- Housing of one wheel drive in a two-wheel AGV module; it also carries the wheel. 600 a year.
- Datum: axle at the motor-side face; x toward the motor, y up, z out to the wheel.
- Gears between z = 12 and 36: 55 mm across at (0, 0), 53 at (39.3, 2.3), 36 at (80, -10). A 12 mm cover closes the motor side; two of the motor's M6 screws pass through it into the case, at (111.8, 21.8) and (111.8, -41.8).
- Idler bearing 10 x 22 x 6 at z = 36 to 42.
- Wheel carrier at z = 45: 95 mm face, 44.97 mm spigot 4 mm long, six M6 threads at radius 38, at 60, 90, 120, 240, 270 and 300 degrees from x.
- Frame plate at y = 47, from x = -122 to 122: M8 screws at x = ±9.5 and ±65, z = 29; 6 mm dowels at x = ±48, z = 38.
- Tie bar at y = -50: four M6 at x = ±9.5, z = 24 and 35.
- The other drive's motor, 80 mm square with 14 mm cut out of each corner, passes at (-80, -10).
- Worst wheel load: 11.8 kN at z = 78.5.

The shape is a box with a long arm. Cut from solid, most of the block would become chips, so I cast it in ductile iron, which also bears the knocks of a wheel. A sand pattern pays at 600 a year. The idler's and carrier's bores are then milled from the motor's side in one set-up, which keeps the gear centres true.

The arm is a rail 15 mm high. It bridges the other motor with 2 mm to spare and gives the frame plate screws on both sides of the axle.

The gear rooms are 59, 57 and 40 mm across, 2 mm clear of each gear all round. The outer face stands at 45 mm round the carrier and the idler's seat, which needs that depth, and drops to 40 mm elsewhere below the rail.

The wheel load tips the carrier with 11.8 kN x 33.5 mm = 394 Nm. Three screws about 82 mm from the tipping edge take 1.6 kN each.

CAD program (CadQuery, mm):

```python
"""Gear case."""

from math import acos, atan2, cos, degrees, hypot, radians, sin, tan
import cadquery as cq


def polar(radius, angle):
    return radius * cos(radians(angle)), radius * sin(radians(angle))


def circle_of(diameter, count, start=0):
    return [polar(diameter / 2, start + 360 * k / count) for k in range(count)]


EDGE = 0.5  # lead-in chamfer
POINT = 140  # drill point
TAP_DRILL = {3: 2.5, 4: 3.3, 5: 4.2, 6: 5, 8: 6.8}
CLEARANCE = {3: 3.4, 4: 4.5, 5: 5.5, 6: 6.6, 8: 9}
COUNTERBORE = {3: 6.5, 5: 9.5, 6: 11, 8: 14}
CHIP_ROOM = 2  # drilled below a blind thread
N7 = 0.02  # off a bore that holds a pin, or a bearing ring that turns
H7 = 0.01
DOWEL_D = 6
DOWEL_DEPTH = 8.5
WHEEL_D = 200
AXLE_Z = WHEEL_D / 2
LOWER_W, LOWER_L, LOWER_T, LOWER_TOP, LOWER_R = 226, 244, 15, 162, 4
CASE_X, CASE_T = 68, 40
CASE_OUT = LOWER_W / 2 - CASE_X
CASE_NOSE, CASE_HEEL, CASE_FOOT, CASE_TOP = 120, -38, -50, LOWER_TOP - LOWER_T - AXLE_Z
RAIL_H, RAIL_END, RAIL_STEP, BOSS_END = 15, -LOWER_L / 2, 2, 58
RAIL_Y = CASE_TOP - RAIL_H
NOSE_R, FOOT_R, THROAT_R = 12, 6, 10
RAIL_SCREWS = [(x, 29) for x in (-65, -9.5, 9.5, 65)]  # X and Z
RAIL_DOWELS = [(x, 38) for x in (-48, 48)]
RAIL_THREAD = 14
TIE_SCREWS = [(x, z) for x in (-9.5, 9.5) for z in (24, 35)]
TIE_THREAD = 13.5
MOTOR_AT = (80, -10)
MOTOR_HOLES = circle_of(90, 4, 45)
MOTOR_SCREWS = [(MOTOR_AT[0] + x, MOTOR_AT[1] + y) for x, y in MOTOR_HOLES]
LONG_SCREWS = [p for p in MOTOR_SCREWS if p[0] > MOTOR_AT[0]]  # these pass through the cover into the case
FIRST_M, MOTOR_TEETH, IDLER_TEETH = 1, 34, 51
SECOND_M, IDLER_PINION_TEETH, OUTPUT_TEETH = 1.25, 21, 42
FIRST_CENTRES = FIRST_M * (MOTOR_TEETH + IDLER_TEETH) / 2
SECOND_CENTRES = SECOND_M * (IDLER_PINION_TEETH + OUTPUT_TEETH) / 2
MOTOR_REACH = hypot(*MOTOR_AT)
IDLER_ANGLE = degrees(atan2(MOTOR_AT[1], MOTOR_AT[0])
                      + acos((SECOND_CENTRES**2 + MOTOR_REACH**2 - FIRST_CENTRES**2) / (2 * SECOND_CENTRES * MOTOR_REACH)))
IDLER_AT = polar(SECOND_CENTRES, IDLER_ANGLE)
COVER_T = 12
COVER_RIM = 3
COVER_R = 6
ROOM_FLOOR = 36
COVER_AT = ((CASE_NOSE + CASE_HEEL) / 2, (CASE_TOP + CASE_FOOT) / 2)
COVER_L, COVER_W = CASE_NOSE - CASE_HEEL - 2 * COVER_RIM, CASE_TOP - CASE_FOOT - 2 * COVER_RIM
COVER_SCREWS = [(-28, 37), (-28, -40), (35, 37), (35, -40), (104, 36)]
COVER_DOWELS = [(-29, -22), (86, 37)]
COVER_THREAD = 11
GEAR_ROOMS = [((0, 0), 59), (IDLER_AT, 57), (MOTOR_AT, 40)]
SMALL_BEARING = (10, 22, 6)
BEARING_RELIEF, RELIEF_DEPTH = 19, 0.6
CARRIER_PILOT = 45
CARRIER_SINK = 10
CARRIER_SCREWS = [polar(38, a) for a in (60, 90, 120, 240, 270, 300)]


def rounded_block(corners, z, height):
    """A block from z upwards, its outline through (x, y, corner radius)."""
    block = cq.Workplane("XY", origin=(0, 0, z)).polyline([c[:2] for c in corners]).close().extrude(height)
    for x, y, radius in corners:
        if radius:
            corner = cq.selectors.NearestToPointSelector((x, y, z + height / 2))
            block = block.edges("|Z").edges(corner).fillet(radius)
    return block


def drilled(d, depth):
    """A blind hole with its drill point, down from the origin."""
    tip = d / 2 / tan(radians(POINT / 2))
    return (
        cq.Workplane("XZ")
        .polyline([(0, 0), (0, -depth - tip), (d / 2, -depth), (d / 2, 0)])
        .close()
        .revolve(360, (0, 0, 0), (0, 1, 0))
    )


def tapped(size, depth):
    """A blind thread, at its major diameter, over its tap-drill hole."""
    return drilled(TAP_DRILL[size], depth + CHIP_ROOM).union(cq.Workplane("XY").circle(size / 2).extrude(-depth))


def holes_at(plane, spots, tool):
    """The tool at each spot of a plane."""
    shape = tool.val()
    return cq.Workplane(plane).pushPoints(spots).eachpoint(lambda loc: shape.moved(loc), useLocalCoordinates=True)


def underside(z):
    """A face that looks down, with x and y as seen from above once y is negated."""
    return cq.Plane((0, 0, z), (1, 0, 0), (0, 0, -1))


def from_below(spots):
    return [(x, -y) for x, y in spots]


def bore(d, z0, z1, spots=((0, 0),)):
    """Plain cylinders from z0 to z1."""
    return cq.Workplane("XY", origin=(0, 0, z0)).pushPoints(list(spots)).circle(d / 2).extrude(z1 - z0)


def lead_in(d, z, way, spot=(0, 0)):
    """Chamfers the mouth of a bore in a face at height z that looks up (way 1) or down (-1)."""
    return cq.Workplane(
        obj=cq.Solid.makeCone(d / 2 + EDGE, d / 2, EDGE, pnt=cq.Vector(*spot, z), dir=cq.Vector(0, 0, -way))
    )


def case_outline():
    return [(CASE_NOSE, CASE_FOOT, FOOT_R), (CASE_NOSE, CASE_TOP, NOSE_R), (RAIL_END, CASE_TOP, 0),
            (RAIL_END, RAIL_Y, 0), (CASE_HEEL, RAIL_Y, THROAT_R), (CASE_HEEL, CASE_FOOT, FOOT_R)]


def cover_outline():
    x, y = COVER_L / 2, COVER_W / 2
    return [(COVER_AT[0] + i * x, COVER_AT[1] + j * y, COVER_R) for i, j in ((1, -1), (1, 1), (-1, 1), (-1, -1))]


def relief_outline():
    """The outer face is set back everywhere but on the rail and round the carrier."""
    far, low = CASE_NOSE + 20, CASE_FOOT - 20
    return [(far, low, 0), (far, RAIL_Y, 0), (BOSS_END, RAIL_Y, THROAT_R), (BOSS_END, low, 0)]


top = cq.Plane((0, CASE_TOP, 0), (1, 0, 0), (0, 1, 0))
foot = cq.Plane((0, CASE_FOOT, 0), (1, 0, 0), (0, -1, 0))
floor, seat = underside(COVER_T), ROOM_FLOOR + SMALL_BEARING[2]
rail_step = cq.Workplane("XY", origin=(CASE_HEEL - LOWER_L, 0, 0)).box(
    LOWER_L, LOWER_L, RAIL_STEP, centered=(False, True, False)
)
case = (
    rounded_block(case_outline(), 0, CASE_OUT)
    .cut(rounded_block(relief_outline(), CASE_T, CASE_OUT - CASE_T))
    .cut(rail_step)
    .faces("<X")
    .edges("|Y")
    .fillet(LOWER_R)
)

# Gear room
case = case.cut(rounded_block(cover_outline(), 0, COVER_T))
for centre, d in GEAR_ROOMS:
    case = case.cut(bore(d, COVER_T, ROOM_FLOOR, [centre]))
case = (
    case.cut(bore(SMALL_BEARING[1] + H7, ROOM_FLOOR, seat, [IDLER_AT]))
    .cut(bore(BEARING_RELIEF, seat, seat + RELIEF_DEPTH, [IDLER_AT]))
    .cut(lead_in(SMALL_BEARING[1], ROOM_FLOOR, -1, IDLER_AT))
    .cut(bore(CARRIER_PILOT, ROOM_FLOOR, CASE_OUT))
    .cut(lead_in(CARRIER_PILOT, CASE_OUT, 1))
    .cut(bore(CLEARANCE[6], COVER_T, CASE_OUT, CARRIER_SCREWS))
    .cut(bore(COUNTERBORE[6], COVER_T, COVER_T + CARRIER_SINK, CARRIER_SCREWS))
    .cut(holes_at(floor, from_below(COVER_SCREWS), tapped(5, COVER_THREAD)))
    .cut(holes_at(floor, from_below(LONG_SCREWS), tapped(6, COVER_THREAD)))
    .cut(holes_at(floor, from_below(COVER_DOWELS), drilled(DOWEL_D - N7, DOWEL_DEPTH + 1)))
)

# Frame plate and tie bar
case = (
    case.cut(holes_at(top, from_below(RAIL_SCREWS[1:]), tapped(8, RAIL_THREAD)))
    .cut(holes_at(top, from_below(RAIL_SCREWS[:1]), drilled(8, RAIL_H)))
    .cut(holes_at(top, from_below(RAIL_DOWELS), drilled(DOWEL_D - N7, DOWEL_DEPTH + 1)))
    .cut(holes_at(foot, TIE_SCREWS, tapped(6, TIE_THREAD)))
)

result = case
```
